Three aluminium pieces of a robot's push handle meet at its front end: the arm, the crossbar and the plate behind the screen. Design the side piece that ties them together. It sits on either side of the arm; 400 a year.

From the crossbar's centre, in side view: the bar is a 28 mm tube that runs right across. The arm is a box tube, 100 wide and 40 high, with its axis 25 mm below; it starts 19 mm behind the bar and runs rearward. The screen's back plate faces the bar from 63 mm ahead, leaning 8 degrees with its top to the rear, and reaches from 18 mm above to far below.

People grab the bar anywhere out to its ends, 258 mm from the middle. A 100 N pull there puts about 300 N on the nearer side piece. The joint must not work loose, and hands get close to it.

A joint that may never loosen, between three aluminium parts, is best welded. A flat plate lying against the side of the arm reaches all three, so I laser it from 3 mm 5052 aluminium, which welds well.

It overlaps the arm by 50 mm, on the flat of the tube's side. The bar passes through a 28.3 mm hole, which holds it in place for welding and gives a bead all round. The front edge leans 8 degrees and meets the screen's plate along 50 mm, so it sets the screen's angle without a fixture block.

At the end of the arm the plate is about 57 mm high. The 300 N at the bar, 19 mm ahead, bends it to 300 × 19 / 1,600 = 4 MPa, so even metal softened by the weld has plenty in hand. It is flat and serves either side. It is tumbled first and coated with the finished handle.

The part in build123d (millimetres):

```python
"""Handle cheek. x runs across, y rearward and z up. The crossbar's centre lies at y = -253, z = 701, and one face of the plate on x = 0."""

from build123d import *

def spot(x, y, z, up=(0, 0, 1)):
    """The place of a screw or a hole: its head looks along up."""
    return Location(Plane((x, y, z), z_dir=up))


OUT = (1, 0, 0)
FRAME_T = 3
HINGE = (215, 676)
TUBE_Y = (-234, 231)
BAR = (-253, 701)
BAR_D = 28
SCREEN_LEAN = 8
BEZEL_T = 36
SCREEN = Pos(0, -362, 633) * Rot(90 - SCREEN_LEAN, 0, 0)
CUT = Mode.SUBTRACT
STAND = (Align.CENTER, Align.CENTER, Align.MIN)


def rod(d, z0, z1, mode=Mode.ADD):
    with Locations((0, 0, min(z0, z1))):
        Cylinder(d / 2, abs(z1 - z0), align=STAND, mode=mode)


def holes(places, d, depth=12, above=1):
    with Locations(*places):
        rod(d, -depth, above, CUT)


def outline(plane, corners, radius=0):
    with BuildSketch(plane) as shape:
        Polygon(*corners, align=None)
        if radius:
            fillet(shape.vertices(), radius)
    return shape.sketch


low, high = ((SCREEN * Pos(0, v, -BEZEL_T)).position for v in (32, 82))
with BuildPart() as cheek:
    corners = [(low.Y, low.Z), (TUBE_Y[0] + 50, low.Z + 3), (TUBE_Y[0] + 50, HINGE[1] + 14), (BAR[0] + 16, BAR[1] + 19), (BAR[0] - 16, BAR[1] + 19), (high.Y, high.Z)]
    extrude(outline(Plane.YZ, corners), amount=FRAME_T, dir=OUT)
    holes([spot(FRAME_T, *BAR, OUT)], BAR_D + 0.3)

result = cheek.part
```
